Each front motor housing of a survey drone carries a radio aerial that hangs below it and needs a cover. Datum: middle of the joint on the housing's flat underside; x outward along the arm, y across, z up, in mm.
- The aerial is a rod on the z axis, 7.9 wide at its root and 4 below, ending at z = -65.5.
- The housing has two blind pockets, at y = ±9.7: 7.2 along x, 1.8 across and 12.3 deep.
- Two of the motor's screws, with heads 5.5 wide, go in from below through wells in the underside: 7.2 wide, at x = 9.1, y = ±10.6.
- The cover must let 2.4 and 5.8 GHz through.
- A knock of 50 N sideways at the tip must not tear it off.
- It hangs in sun and rain for years.
- 4,000 a year, two to an aircraft.

Radio waves must pass and the sun must not make it brittle, so the post is moulded in ASA, with a 1.6 mm wall. It is a hollow sleeve, closed at the tip but for a drain, 90 mm long; the aerial ends well short of the tip.

A knock at the tip makes 50 x 90 = 4,500 N mm at the root, so the foot is the largest section, 22 x 21 mm. It narrows to 13 x 18 near the tip, which also lets the long core draw out.

Glue on the foot's thin edge alone would peel. Instead the two side walls run on as tongues, 7 mm wide and 12 long, into the pockets. The knock pulls about 230 N on one tongue, and its two broad faces have 168 mm² of glue: 1.4 MPa, in shear. The gap is 0.1 mm on each side.

The foot's outer corners lie over the two screw wells, and those screws must still come out once the post is glued on. Corners of 7 mm radius would leave 5.3 mm for a 5.5 mm head, and open each well into the sleeve by a slit 0.25 mm wide. So the foot has corners of 9 mm radius: they leave 6.1 mm and shut the slit. A loose screw moves 0.2 mm aside in its well to pass. Near the tip the corners have 6 mm radius, which keeps 0.6 degrees of draft along them for the core.

With no drain the sleeve would hang like a cup, and rain that seeps in would stay and rise toward the aerial. A 2.5 mm hole through the tip, at x = 3, y = 0, lets it out, 23 mm below the aerial's end.

CAD program (FreeCAD, mm):

```python
"""Antenna post."""

import math
import FreeCAD as App
import Part
from FreeCAD import Vector

POST_LENGTH = 90
POST_LEAN = 3
POST_FOOT, POST_WALL = (22, 21), 1.6
POST_TONGUE = (7, 12)
DRAIN_D = 2.5


def slope(degrees):
    return math.tan(math.radians(degrees))


def rounded_rectangle(centre, size, radius):
    """A horizontal rectangular wire with rounded corners."""
    x, y = size[0] / 2 - radius, size[1] / 2 - radius
    arcs = [
        Part.makeCircle(radius, centre + Vector(cx, cy, 0), Vector(0, 0, 1), angle, angle + 90)
        for cx, cy, angle in ((x, y, 0), (-x, y, 90), (-x, -y, 180), (x, -y, 270))
    ]
    edges = []
    for arc, following in zip(arcs, arcs[1:] + arcs[:1]):
        edges += [arc, Part.makeLine(arc.Vertexes[-1].Point, following.Vertexes[0].Point)]
    return Part.Wire(edges)


def pad(at, size, radius, length, draft=0.0):
    """A rounded rectangular pad that stands on a point, with draft."""
    shrink = abs(length) * slope(draft)
    wires = []
    for offset_by, less in ((0, 0), (length, shrink)):
        wires.append(rounded_rectangle(at + Vector(0, 0, offset_by), (size[0] - 2 * less, size[1] - 2 * less), max(radius - less, 0.25)))
    return Part.makeLoft(wires, True, True)


TONGUES_Y = [side * (POST_FOOT[1] - POST_WALL) / 2 for side in (1, -1)]


def post_tongues():
    """The post's side walls run on as tongues into the motor housing."""
    width, length = POST_TONGUE
    return [pad(Vector(0, y, 0), (width, POST_WALL), 0.5, length, 0.6) for y in TONGUES_Y]


def post_body(inset):
    wires = []
    # The foot's wide corners let the motor's screws out past it
    for z, size, radius, x in ((0, POST_FOOT, 9, 0), (inset + 3 - POST_LENGTH, (13, 18), 6, POST_LEAN), (inset - POST_LENGTH, (9, 14), 3.5, POST_LEAN)):
        wires.append(rounded_rectangle(Vector(x, 0, z), (size[0] - 2 * inset, size[1] - 2 * inset), radius - inset))
    return Part.makeLoft(wires, True, True)


def make_antenna_post():
    shell = post_body(0).cut(post_body(POST_WALL))
    shell = shell.multiFuse(post_tongues()).removeSplitter()
    drain = Part.makeCylinder(DRAIN_D / 2, POST_WALL + 2, Vector(POST_LEAN, 0, -POST_LENGTH - 1))
    return shell.cut(drain)  # drains the tip


result = make_antenna_post()
Part.show(result)
```
